Behind a pallet truck's body, the fork frame rises 120 mm on a linkage that could crush fingers. This part screens the linkage from both sides and from above.
- It is fixed to the frame's heel plate: 12 mm thick, 706 mm wide up to 410 mm above the floor, then sloping in to a top 220 mm wide at 794 mm. The plate's four upper corners have a 40 mm radius.
- M5 threads in the plate's side edges: 130 and 350 mm above the floor, 6 mm ahead of its rear face.
- The body's rear face is 110 mm ahead of that same face with the forks down and with them up, and further off in between.
- No gap to the body under 25 mm (ISO 13854).
- A flat front plate will be welded in where the cover rises above the body.
- Keep 30 mm off the floor. Knees and boots hit it. 150 a year.

One strip of 2 mm DC01 does the job if it follows the heel plate's edge: up one side, over the top and down the other. It is laser cut flat, with its holes, and rolled at four corners to a 40 mm inside radius, so it lies on the plate all round. No press tool is needed, and the front plate can be welded to the same sheet.

The depth follows from the finger gap. Of the 110 mm between the plate's rear face and the body, 26 stay open and the cover takes 84. The frame is nearest to the body at both ends of its travel, so the cover's gap never gets smaller than that. Inside the cover it does: the frame's ribs, the outermost 12 mm in from each side, and the shelf between them reach 90 mm ahead of the plate's rear face and leave only 20. A finger put in past the cover's edge can be crushed there, so the frame's designer is asked to cut ribs and shelf back by 6 mm, level with the cover's edge. That leaves 26 mm there too. The two lift switches are a worse trap: about 40 mm in from one side they stand out of the body, and at each end of the travel one of them is only 2.5 mm from the shelf. The cut-back shelf makes that 8.5 mm, still far under 25, so the switches' designer is asked to move them inside the body, where they sense the arms with which the frame stands on its lift cylinder. The model below holds only the cover, whose depth of 84 mm suits both changes. They must be made together, and before the frame is built: the switches sense steel no further off than 4 mm, and from where they stand now they would miss the cut-back shelf. Until both are made, the space just inside the cover's edge misses the 25 mm and can crush a finger.

The sides end 35 mm above the floor. Four 5.5 mm holes take M5 screws into the plate's edges, two on each side, so the cover comes off for work on the linkage.

The model, in build123d:

```python
"""Heel cover. x runs across from the truck's middle, y backward from the front of its body, z up from the floor; the heel plate's rear face lies at y = 530."""

import math
from functools import cache
from build123d import *

SIDES = (-1, 1)
BACK = (0, 1, 0)
RIGHT = (1, 0, 0)
CLEAR = {3: 3.4, 4: 4.5, 5: 5.5, 6: 6.6, 8: 9, 10: 11}  # ISO 273 clearance holes
BODY_BACK = 420
FORK_X = 257.5
FORK_W = 165
FORK_LOW = 35
HEEL_Y = 530
HEEL_T = 12
HEEL_TOP = 794
HEEL_KNEE = 400
HEEL_LAND = 13  # beside each fork, for its fillet and the rocker pin's circlip
HEEL_HALF = FORK_X + FORK_W / 2 + HEEL_LAND
HEEL_R = 40
HEEL_SHOULDER = [(HEEL_HALF, HEEL_KNEE + 10), (110, HEEL_TOP)]
HEEL_COVER_T, FINGER_GAP = 2, 26  # the gap to the body never closes under the 25 mm of ISO 13854


def toward(at, way):
    """A place whose z points along way."""
    return Plane(at, x_dir=BACK if abs(way[0]) > 0.99 else None if way[0] else RIGHT, z_dir=way).location


HEEL_SCREWS = [toward((s * HEEL_HALF, HEEL_Y - HEEL_T / 2, z), (s, 0, 0)) for s in SIDES for z in (130, 350)]


def face_of(edges):
    face = Face(Wire(edges))
    return face if face.normal_at().Z > 0 else -face


def outline(*points):
    """A polygon; a third number rounds that corner."""
    runs = []
    for before, here, after in zip(points[-1:] + points[:-1], points, points[1:] + points[:1]):
        p = Vector(*here[:2])
        if len(here) < 3 or not here[2]:
            runs.append([p])
            continue
        a, b = ((Vector(*q[:2]) - p).normalized() for q in (before, after))
        half = math.acos(a.dot(b)) / 2
        reach = here[2] / math.tan(half)
        runs.append([p + a * reach, p + (a + b).normalized() * (here[2] / math.sin(half) - here[2]), p + b * reach])
    arcs = [Edge.make_three_point_arc(*run) for run in runs if len(run) == 3]
    return face_of(arcs + [Edge.make_line(a[-1], b[0]) for a, b in zip(runs, runs[1:] + runs[:1]) if (a[-1] - b[0]).length > 1e-6])


def strip(points, t, r):
    """The section of bent sheet: one face runs through points, the metal lies to its left, r is the inside radius."""
    ways = [(Vector(*b) - Vector(*a)).normalized() for a, b in zip(points, points[1:])]
    near, far = [], []
    for p, a, b in zip(points, ways[:1] + ways, ways + ways[-1:]):
        turn = a.cross(b).Z
        q = Vector(*p) + Vector(-(a + b).Y, (a + b).X) * (t / (1 + a.dot(b)))
        radii = (0, 0) if abs(turn) < 1e-9 else (r + t, r) if turn > 0 else (r, r + t)
        near.append((*p, radii[0]))
        far.append((q.X, q.Y, radii[1]))
    return outline(*near, *far[::-1])


def across(y):
    """The sketch plane (x, z) at y; it faces the front."""
    return Plane.XZ.offset(-y)


def drill(places, d, depth):
    """Holes in the part at hand, each sunk along its place's -z."""
    with Locations(*places):
        Cylinder(d / 2, depth, align=(Align.CENTER, Align.CENTER, Align.MAX), mode=Mode.SUBTRACT)


@cache
def make_heel_cover():
    """Shields the linkage from the sides and from above."""
    right = [(HEEL_HALF, FORK_LOW), *HEEL_SHOULDER]
    with BuildPart() as cover:
        with BuildSketch(across(HEEL_Y)):
            add(strip([(-x, z) for x, z in right] + right[::-1], HEEL_COVER_T, HEEL_R))
        extrude(amount=HEEL_Y - BODY_BACK - FINGER_GAP)
        drill([p * Pos(0, 0, HEEL_COVER_T) for p in HEEL_SCREWS], CLEAR[5], HEEL_COVER_T)
    return cover.part


result = make_heel_cover()
```
